Design the rod of a 5 mm stroke air cylinder that works in coolant mist. Distances run forward from the rod's piston end, with the rod in.

- The piston centres this end in a 10 H7 bore, 2 mm deep. An M4 screw reaches 5.1 mm into the rod, and an O-ring 5 x 1 seals on the end face.
- A plastic bush, bore 10 E10, lies from 14.2 to 18.2 mm. A wiper's lip touches at 21.8 mm and must stay on a smooth round.
- The housing ends at 24 mm. An 8 mm spanner, up to 4.5 mm thick, must hold the rod ahead of it.
- The tool has an M8 thread right through, 8 mm long. The tip may reach 47 mm.

Loads: 314 N of push, 0.9 kN of pull when the tool is stopped, 15 N sideways at the tip. The stroke is 5.2 mm outward. We make 8,000 a year.

303 stainless resists the coolant and turns and threads freely. After turning, the running face is ground centreless to 9.97 mm, Ra 0.4, for the bush and the lip.

The spanner flats are 8 mm across and 5 mm long, from 24 to 29 mm. They start at the housing's front face, so the lip stays 2.2 mm behind them with the rod in.

At 29 mm a narrow shoulder stops the tool; flats and chamfer leave it 12 mm². The M8 thread ahead of it is 12 mm long; less a 1.5 mm relief and a 1.2 mm chamfer, 9.3 mm are full thread, and the tool engages 6.5 mm of it. The tip lies at 41 mm.

The relief is the weakest section, 6.2 mm across: 0.9 kN on 30 mm² is 30 MPa, and 15 N at the tip, 11 mm ahead, adds 7 MPa in bending. The sum, 37 MPa, is far below the 190 MPa that 303 bears before it yields. Its round bottom avoids a sharp corner.

The piston end is tapped M4, 7 mm deep in a 10 mm drilling, which clears the screw's 5.1 mm. Small chamfers ease both ends into their bores.

The model, in FreeCAD:

```python
"""Piston rod."""

import math
import FreeCAD as App
import Part
from FreeCAD import Vector

STROKE = 5
STROKE_OVER = 0.2  # the stroke holds within +1 / 0
TRAVEL = STROKE + STROKE_OVER
LENGTH = 37
DRILL_POINT = 140
FLOOR_X = 4.8  # floor of the blind bore
PAD_SEAT_DEPTH = 1.8
GUIDE_WIDTH = 3
SEAL_GROOVE = 3
MAGNET_T = 2.5
BUFFER_T = 3
REAR_LAND, GUIDE_LAND, SEAL_LAND, FRONT_LAND = 1, 0.8, 1, 1.5
RING_PLAY = 0.1  # of guide ring and magnet along their grooves
PILOT_DEPTH = 2
GUIDE_Z = REAR_LAND
SEAL_Z = GUIDE_Z + GUIDE_WIDTH + RING_PLAY + GUIDE_LAND
MAGNET_Z = SEAL_Z + SEAL_GROOVE + SEAL_LAND
PISTON_LENGTH = MAGNET_Z + MAGNET_T + RING_PLAY + FRONT_LAND
SCREW_D = 4
SCREW_PITCH = 0.7
ROD_D, ROD_PLAY = 10, 0.03
ROD_OUT = 5  # front shoulder before the housing with the rod in
STUD_D = 8
STUD_LENGTH = 12
STUD_CHAMFER = 1.2
NECK_D, NECK_WIDTH = 6.2, 1.5  # round thread relief, so short that a thin nut at the shoulder keeps two turns
FLATS_AF, FLATS_LENGTH = 8, 5  # for an 8 mm spanner up to 4.5 thick
ROD_CHAMFER, ROD_CHAMFER_ANGLE, ROD_END_CHAMFER = 0.4, 25, 0.3  # ease the rod into bush and piston
TAP_DEPTH, TAP_DRILL_DEPTH, TAP_SINK_D = 7, 10, 4.4  # for the piston screw
TAP_DRILL_D = SCREW_D - SCREW_PITCH
SPRING_FITTED = 12.2
PAD_X = FLOOR_X - PAD_SEAT_DEPTH
PISTON_X = PAD_X + BUFFER_T
COVER_X = PISTON_X + PISTON_LENGTH + BUFFER_T + TRAVEL
SPRING_X = COVER_X - SPRING_FITTED
ROD_X = SPRING_X - PILOT_DEPTH
ROD_LENGTH = LENGTH + ROD_OUT - ROD_X  # from its end to the front shoulder


def tan(degrees):
    return math.tan(math.radians(degrees))


def turned(edges):
    """The solid of a closed profile in the XZ plane, turned about Z."""
    face = Part.Face(Part.Wire(edges))
    return face.revolve(Vector(0, 0, 0), Vector(0, 0, 1), 360)


r = (ROD_D - ROD_PLAY) / 2
top = ROD_LENGTH + STUD_LENGTH
neck_r = NECK_WIDTH / 2
neck_x = NECK_D / 2 + neck_r

# thread relief
neck_start = Vector(neck_x, 0, ROD_LENGTH)
neck_mid = Vector(NECK_D / 2, 0, ROD_LENGTH + neck_r)
neck_end = Vector(neck_x, 0, ROD_LENGTH + NECK_WIDTH)
neck = Part.Arc(neck_start, neck_mid, neck_end).toShape()

outline = Part.makePolygon([
    neck_end,
    Vector(STUD_D / 2, 0, ROD_LENGTH + NECK_WIDTH),
    Vector(STUD_D / 2, 0, top - STUD_CHAMFER),
    Vector(STUD_D / 2 - STUD_CHAMFER, 0, top),
    Vector(0, 0, top),
    Vector(0, 0, 0),
    Vector(r - ROD_END_CHAMFER, 0, 0),
    Vector(r, 0, ROD_END_CHAMFER),
    Vector(r, 0, ROD_LENGTH - ROD_CHAMFER / tan(ROD_CHAMFER_ANGLE)),
    Vector(r - ROD_CHAMFER, 0, ROD_LENGTH),
    neck_start,
])
rod = turned([neck] + outline.Edges)

# spanner flats
for y in (FLATS_AF / 2, -FLATS_AF / 2 - ROD_D):
    corner = Vector(-ROD_D / 2, y, ROD_LENGTH - FLATS_LENGTH)
    rod = rod.cut(Part.makeBox(ROD_D, ROD_D, FLATS_LENGTH, corner))

# tapped for the piston screw
bore = Part.makePolygon([
    Vector(0, 0, 0),
    Vector(TAP_SINK_D / 2, 0, 0),
    Vector(SCREW_D / 2, 0, (TAP_SINK_D - SCREW_D) / 2),
    Vector(SCREW_D / 2, 0, TAP_DEPTH),
    Vector(TAP_DRILL_D / 2, 0, TAP_DEPTH),
    Vector(TAP_DRILL_D / 2, 0, TAP_DRILL_DEPTH),
    Vector(0, 0, TAP_DRILL_DEPTH + TAP_DRILL_D / 2 / tan(DRILL_POINT / 2)),
    Vector(0, 0, 0),
])
rod = rod.cut(turned(bore.Edges))

result = rod
Part.show(result)
```
